- Upper cover of a robot's ball-shaped shoulder, which hides a motor from children's fingers.
- Datum: the ball's centre; x outward, y along the lift axis, z up.
- The arm shell slides over the ball with its inner face at radius 47.8 mm.
- The lower half of the ball ends at z = 3.6 and is fitted afterwards.
- Bracket inside: cheeks with outer faces at y = ±36.6 and M3 threads at x = 15, z = -1. A ledge has its underside at z = -39.7, from x = -14 to -2.5. The bracket's disc, of 47.7 mm radius, lies at x = -14 to -11 inside the cap's root.
- The robot's torso has its side at x = -16; the shoulder turns beside it.
- Two 3 mm blades carry the arm. They lie at y = ±6.5 to ±9.5 and x = 0.8 to 10.2, and swing outward from -1° to 83° about y. On the +y blade a cable guide stands 5 mm further out. The moving yoke inside stays within radius 40.
- No opening beside a blade may reach 5 mm.
- Load: hands pressing on it; no arm load.
- 10 a year.

The blades sweep from straight down to almost level, so the ball needs two long slots. What lies between them would be a loose strip if it belonged to the lower half, so it hangs from the cap as a band.

The band is 11.4 mm wide and fills the shell from radius 40 to 47, clear of the yoke. It leaves slots 4.6 mm wide, with 0.8 mm on each side of a blade. Its lower end has a tang that slips under the bracket's ledge, so the band can't be pushed up into the works.

The ledge doesn't hold that end sideways, though. The band is a quarter ring of 43.5 mm mean radius, and in PA12 (1700 MPa) its end gives about 0.1 mm per newton. With the arm raised, some 4 N from a finger would open a slot there from 4.6 to 5 mm, which the limit forbids. The designer of the lower half is therefore asked for a rib on each side of the tang, 3 mm thick, with faces at y = ±4.3, from x = -7 to -1 and up to z = -40. The tang is 8 mm wide to suit, and its 0.3 mm of play on each side keeps the slots to about 4.9 mm. The cap meets the limit only with these ribs, so it mustn't be used on a lower half that lacks them.

The rest is a 3 mm shell of 47 mm radius with a ring of 51 mm radius at its root. It ends at z = 4.4, which leaves an even 0.8 mm seam. Two feet reach down onto the cheeks and take countersunk M3 screws, which the lower half then hides.

Sintered PA12 makes shell, band and feet in one piece without supports.

CAD program (CadQuery, mm):

```python
"""Shoulder cap."""

import math
import cadquery as cq

LIFT_STOPS = (-1, 83)
WALL = 3
FIT = 0.3  # play a side between printed pieces
SEAM = 0.8  # width and depth of a seam
M3_CLEAR = 3.4
SINK_D = 6.72  # ISO 10642 M3 head
SHEET = 3
RING_X = -14  # the back of the shoulder's ring, from the middle of its ball; it runs 2 clear of the torso
BALL_R = 47
RING_R = 51
CAP_Z = 4
DISC_R = RING_R - WALL - FIT
YOKE_SPAN, YOKE_R, YOKE_DROP = 54.6, 10.2, 26  # inside width, radius of the legs, axis to the inside of its back
TRUNNION_L = 6
LIFT_CHEEK_Y = (24, YOKE_SPAN / 2 + SHEET + FIT + TRUNNION_L)
CAP_FOOT, CAP_FOOT_W = 2.4, 9
CAP_SEATS = [(15, side * (LIFT_CHEEK_Y[1] + CAP_FOOT), -1) for side in (-1, 1)]  # countersunk screws M3x8
BLADE_X = (0.8, YOKE_R)
BLADE_PLAY = 0.8
TONGUE_W = 13
SLOT_Y = TONGUE_W / 2 + SHEET + BLADE_PLAY
BAND_R, BAND_TOP, BAND_TANG = 40, 16, (-7, 4, -43.5)  # the cap's band between the slots: inside and top; end, half width and underside of its tang
GUIDE_T = 5


def block(xs, ys, zs):
    size = [abs(b - a) for a, b in (xs, ys, zs)]
    return cq.Workplane("XY").box(*size).translate((sum(xs) / 2, sum(ys) / 2, sum(zs) / 2))


def shoulder_ball(z0, z1):
    """The part of the hollow ball and its ring between two heights."""
    inner, seat = BALL_R - WALL, RING_X + WALL
    c = math.sqrt(0.5)
    return (
        cq.Workplane("XY")
        .polyline([
            (0, inner), (seat, inner), (seat, DISC_R + FIT), (RING_X, DISC_R + FIT),
            (RING_X, RING_R), (-1.5, RING_R), (0, RING_R - 1.5), (0, BALL_R),
        ])
        .threePointArc((BALL_R * c, BALL_R * c), (BALL_R, 0))
        .lineTo(inner, 0)
        .threePointArc((inner * c, inner * c), (0, inner))
        .close()
        .revolve(360, (0, 0, 0), (1, 0, 0))
        .intersect(block((RING_X, BALL_R), (-RING_R, RING_R), (z0, z1)))
    )


def blade_path(y0, y1, guide=0):
    """What a blade sweeps from stop to stop, between y0 and y1."""
    edges = BLADE_X[0], BLADE_X[1] + guide + 2 * BLADE_PLAY
    ends = []
    for x, stop in zip(edges, LIFT_STOPS):
        s, c = math.sin(math.radians(stop)), math.cos(math.radians(stop))
        ends.append([(x * c + r * s, x * s - r * c) for r in (YOKE_DROP, 2 * BALL_R)])
    corners = ends[0] + ends[1][::-1]
    return cq.Workplane("XZ", origin=(0, y0, 0)).polyline(corners).close().extrude(y0 - y1)


def make_shoulder_cap():
    half, edge, (tang_x, tang_y, tang_z) = TONGUE_W / 2 - BLADE_PLAY, CAP_Z + SEAM / 2, BAND_TANG

    # the band runs down between the blades
    band = (
        cq.Workplane("XY")
        .sphere(BALL_R)
        .intersect(block((BLADE_X[0], BALL_R), (-half, half), (-BALL_R, BAND_TOP)))
        .cut(cq.Workplane("XY").sphere(BAND_R))
    )
    cap = (
        shoulder_ball(edge, RING_R)
        .union(band)
        .union(block((tang_x, WALL), (-tang_y, tang_y), (tang_z, -BAND_R)))  # the ball's lower half must get two ribs that hold the tang sideways, with FIT on each side
        .cut(blade_path(-SLOT_Y, -half))
        .cut(blade_path(half, SLOT_Y, GUIDE_T))
    )

    # two feet reach down behind the ball's lower half, on the bracket's cheeks
    for x, y, z in CAP_SEATS:
        side = math.copysign(1, y)
        xs = (x - CAP_FOOT_W / 2, x + CAP_FOOT_W / 2)
        foot = (
            cq.Workplane("XZ", origin=(x, y, z))
            .circle(CAP_FOOT_W / 2)
            .extrude(side * CAP_FOOT)
            .union(block(xs, (y, y - side * CAP_FOOT), (z, BALL_R)))
            .union(block(xs, (y, 2 * y), (edge, BALL_R)))
            .intersect(cq.Workplane("XY").sphere(BALL_R - WALL / 2))
        )
        cap = cap.union(foot)

    for seat in CAP_SEATS:
        plane = cq.Plane(origin=seat, xDir=(1, 0, 0), normal=(0, math.copysign(1, seat[1]), 0))
        cap = (
            cap.copyWorkplane(cq.Workplane(plane))
            .pushPoints([(0, 0)])
            .cskHole(M3_CLEAR, SINK_D, 90, depth=CAP_FOOT)
        )
    return cap


result = make_shoulder_cap()
```
